- Lug on top of a mower deck by which a lift crank carries it; four to a deck, 2,400 a year.
- Datum: the axis of the crank's pin, which is 11.9 mm across and horizontal.
- The deck's flat top, 3 mm steel, lies 21.6 mm below the axis.
- The crank, 6 mm thick, swings on the pin close beside the lug, on one side only, with 3.5 mm between them for the flange of its bush. The pin stands still in the lug or turns slowly.
- Upward pull: about 1.9 kN if the lift stalls with the deck caught at one corner.
- Sideways push along the pin: 270 N, the deck's share of its weight on a 45 degree bank, possibly all on one lug.
- Wet clippings, vibration from the engine.

Bending out of its plane is what could fold a flat lug, and the upward pull does most of it, because the crank's middle is 9.5 mm from the lug's. 1.9 kN at 9.5 mm is 18 N m; on a foot 64 mm long and 6 mm thick that gives 47 MPa, and the plain pull adds 5 MPa. Sideways, all 270 N at 21.6 mm height is 5.8 N m, or 15 MPa more. That makes 67 MPa at the foot. But the 18 N m is the same all the way up to the pin, and level with the pin only 28 mm of width is left beside the hole: there it gives 106 MPa, and the plain pull adds 11 MPa. The sum of 117 MPa is half of the 235 MPa at which the steel yields. The same lever tilts the pin in its hole. Spread evenly, the upward 1.9 kN would press the hole with only 26 MPa; tilted, the pin presses the hole's edge with about 280 MPa. So in such a stall the edge yields a little, until the pin bears over the whole thickness with about 173 MPa, which the steel holds. So one piece of 6 mm S235, laser cut and welded upright to the deck, is enough and needs no fold.

The long foot also spreads the pull over the 3 mm deck sheet. From it the sides slope in to a 16 mm radius about the pin, which leaves about 10 mm of steel round the 12.2 mm hole. The foot's ends rise 6 mm before the slope begins, so there is a square edge for the weld to run round. The lug is tumbled to take off the laser's burr and powder coated with the deck.

The model, in CadQuery:

```python
"""Hanger, about the axis of the crank's pin, which runs along z; y is up."""

from math import radians, sin
import cadquery as cq

RAIL_Z = 302
PIVOT_D = 12
ARM_L = 205
ARM_DROOP = 24
CRANK_T = 6
DECK_Z = 197

foot = DECK_Z - (RAIL_Z - ARM_L * sin(radians(ARM_DROOP)))
hanger = (
    cq.Workplane("XY", origin=(0, 0, -CRANK_T / 2))
    .polyline([(-32, foot), (32, foot), (32, foot + 6), (0, 27), (-32, foot + 6)])
    .close()
    .extrude(CRANK_T)
)
hanger = hanger.edges("|Z").filter(lambda e: abs(e.Center().y - (foot + 6)) < 0.01).fillet(3)
hanger = hanger.edges("|Z and >Y").fillet(16)
hanger = hanger.faces(">Z").workplane(origin=(0, 0, 0)).hole(PIVOT_D + 0.2)

result = hanger
```
